- Separates a wire feeder, live at up to 36 V and 350 A while welding, from the earthed steel bracket under it.
- Feeder base: 200 x 100 mm, which is the datum rectangle. The bracket is flat under all of it.
- Four M6 screws clamp the feeder down through the part. Each has an insulating bush with a 9 mm shank. They are 110 mm apart lengthwise and 64 mm across, with their centre 22 mm behind the middle of the base.
- The bushes reach 5.5 mm up from the underside of the bracket, which is 3 mm thick, and must not touch the feeder.
- The feeder weighs 4.6 kg and is shaken by the arm's motion.
- Warm, dusty, some spatter. 600 a year.

Insulation alone would need only a film. Clamping and spatter call for more: a soft plastic would creep under four M6 screws and let them go slack. Phenolic laminate is hard, keeps its thickness when warm, and does not melt under a stray spark.

At 3 mm, bracket and sheet together measure 6 mm. The 5.5 mm bushes then end 0.5 mm below the feeder, so the screws clamp the sheet and not the bushes' shanks. The same 3 mm is the surface path at the edge, ample for 36 V if the laser's char is cleaned off and conductive dust is wiped off in service.

The outline matches the feeder's base, so the live base rests on the sheet and nowhere on steel. Holes of 9.2 mm fit round the bushes, and the corners are rounded to 8 mm. The sheet is flat and is cut by laser.

The part in CadQuery (millimetres):

```python
"""Feeder insulator. With the bushes on its screws, it keeps the welding current out of the arm.
x points forward and y to the left. The origin lies 48 mm ahead of the front edge of the feeder's base and 16 mm left of its middle line; the sheet's underside is z = 0."""

import cadquery as cq

BUSH_PLAY = 0.2
FEEDER = (-248, -48, -66, 34, 240)  # back, front, right, left, top
INSULATOR, INSULATING_BUSH = 3, (9, 14, 2)  # the sheet under the feeder; shank, collar and collar height of its screws' bushes
BRACKET_CORNER = 8

FEEDER_SCREWS = ((FEEDER[0] + FEEDER[1]) / 2 - 22, (FEEDER[2] + FEEDER[3]) / 2)  # the middle of the four screws

back, front, right, left, _ = FEEDER
sheet = (
    cq.Workplane("XY", origin=(back, right, 0))
    .box(front - back, left - right, INSULATOR, centered=False)
    .edges("|Z")
    .fillet(BRACKET_CORNER)
    .faces(">Z")
    .workplane(origin=(*FEEDER_SCREWS, INSULATOR))
    .rarray(110, 64, 2, 2)
    .hole(INSULATING_BUSH[0] + BUSH_PLAY)
)

result = sheet
```
